This is the welded half of a clamp that holds a sprayer's drop leg on its boom; a loose half draws up against it on two M8 studs, 80 mm apart. It must seat square booms of 50 and 60 mm and round ones of 33.7 and 42.4 mm, all lying across the line of the studs. Behind it, two threaded bosses, 13 mm across flats and centred on the studs, end in one plane, the datum. A 21.3 mm pipe runs parallel to the line of the studs, its nearest surface 10.8 mm behind that plane. The part is welded to bosses and pipe. Each stud pulls 7.5 kN on square booms and 3.75 kN on round ones. Outdoor use; 3,000 a year.

Four boom sizes call for a shallow vee between two flat tabs. I bend it from S355 strip, 35 x 8 mm, laser cut to shape, and zinc plate it after welding.

The flanks slope at 27°, and the vee is deep enough for its back to rest on the pipe, so the pipe supports the apex. The inside bend radius is 16 mm, less than the 16.85 mm radius of the smallest boom, which therefore touches the flanks and not the bend. Square booms bear near the edges of the vee.

The section modulus is 35 x 8² / 6 = 373 mm³. A 50 mm square boom leaves a lever of 15 mm to the stud: 7.5 kN gives 300 MPa. On 33.7 mm pipe the lever is 32 mm, and 3.75 kN gives 325 MPa. Yield is 355, so there is little to spare.

The 9 mm holes lie clear of the bends. At 112 mm long, the tabs run 16 mm past the hole centres, with 3 mm rounded corners.

The model, in CadQuery:

```python
"""Fixed saddle. The tabs' outer faces lie on z = 0 and the vee hangs below."""

from math import cos, radians, tan
import cadquery as cq

M8_CLEAR = 9
BOSS_H, BOSS_PITCH = 12, 80
SEAT_DEPTH = 1.2
SADDLE_L, SADDLE_T = 112, 8
SADDLE_W = 35
SADDLE_CORNER = 3
VEE_SLOPE, BEND_R = 27, 16
VEE_DEPTH = BOSS_H - SEAT_DEPTH + (BEND_R + SADDLE_T) * (1 / cos(radians(VEE_SLOPE)) - 1)  # the apex lies on the pipe
VEE_HALF = VEE_DEPTH / tan(radians(VEE_SLOPE))
hole = M8_CLEAR

# half width of the vee across the top face
half = VEE_HALF - SADDLE_T * tan(radians(VEE_SLOPE / 2))

saddle = (
    cq.Workplane("XZ")
    .polyline([
        (-SADDLE_L / 2, 0),
        (-VEE_HALF, 0),
        (0, -VEE_DEPTH),
        (VEE_HALF, 0),
        (SADDLE_L / 2, 0),
        (SADDLE_L / 2, SADDLE_T),
        (half, SADDLE_T),
        (0, SADDLE_T - half * tan(radians(VEE_SLOPE))),
        (-half, SADDLE_T),
        (-SADDLE_L / 2, SADDLE_T),
    ])
    .close()
    .extrude(SADDLE_W / 2, both=True)
)

# outside of the three bends, then the inside
saddle = (
    saddle.edges("|Y and (>Z or <Z)")
    .filter(lambda e: abs(e.Center().x) < BOSS_PITCH / 2)
    .fillet(BEND_R + SADDLE_T)
)
saddle = (
    saddle.edges("|Y")
    .filter(lambda e: abs(e.Center().x) < BOSS_PITCH / 2 and -VEE_DEPTH / 2 < e.Center().z < SADDLE_T / 2)
    .fillet(BEND_R)
)

result = (
    saddle.edges("|Z")
    .fillet(SADDLE_CORNER)
    .copyWorkplane(cq.Workplane("XY", origin=(0, 0, SADDLE_T)))
    .rarray(BOSS_PITCH, 1, 2, 1)
    .hole(hole)
)
```
